On each side of a log grapple, one jaw's 8 mm side plate of hard wear steel stands 14 mm further out than its pivot needs, and a piece fixed to the plate's inner face has to fill that distance round the 30 mm pivot pin. Its free end faces a fixed frame boss of 60 mm diameter with 1 mm of play, and slides on it as the jaw swings 110 degrees in mud and rain. The pin's bearing takes an estimated 72 kN when one jaw is wedged, shared between this end and a lever plate beyond the boss; 600 pieces are needed a year.

A plain ring does this: 14 mm long, bored 30 mm for the pin. It carries the pin together with the side plate. Even if the whole 72 kN came to this end, the pressure would be 72,000 / (30 × 22) = 109 MPa. The 8 mm plate alone would see 300 MPa.

The outside is 56 mm. That leaves a 13 mm wall, and a thrust face that stays within the 60 mm boss it slides on.

S355 welds well to the preheated wear plate. The ring is turned from thick-walled tube, and its bore is reamed after welding, in line with the plate's own hole, because the weld would pull a finished bore out of true. Edges have 0.5 mm chamfers, small enough to keep most of the short bore in contact.

The part in build123d (millimetres):

```python
"""Spacer boss."""

from build123d import *

PIN_HOLE = 30
END_FLOAT = 1
SIDE_T = 8
LEVER_Y = 98  # outer faces of the near and far levers
BOSS_L = 42
INNER_Y = LEVER_Y + 2 * END_FLOAT + BOSS_L  # inside faces of the inner jaw's side plates
JAW_GAP = 6
OUTER_Y = INNER_Y + SIDE_T + JAW_GAP
SPACER_OD, SPACER_L = 56, OUTER_Y - INNER_Y


def band(inside, outside, z, width):
    """A ring of rectangular section, from z upward."""
    with BuildPart() as ring:
        with BuildSketch(Plane.XY.offset(z)):
            Circle(outside / 2)
            Circle(inside / 2, mode=Mode.SUBTRACT)
        extrude(amount=width)
    return ring.part


outside = SPACER_OD
inside = PIN_HOLE
length = SPACER_L
edge = 0.5

with BuildPart() as piece:
    add(band(inside, outside, 0, length))
    chamfer(piece.edges().filter_by(GeomType.CIRCLE), edge)

result = piece.part
```
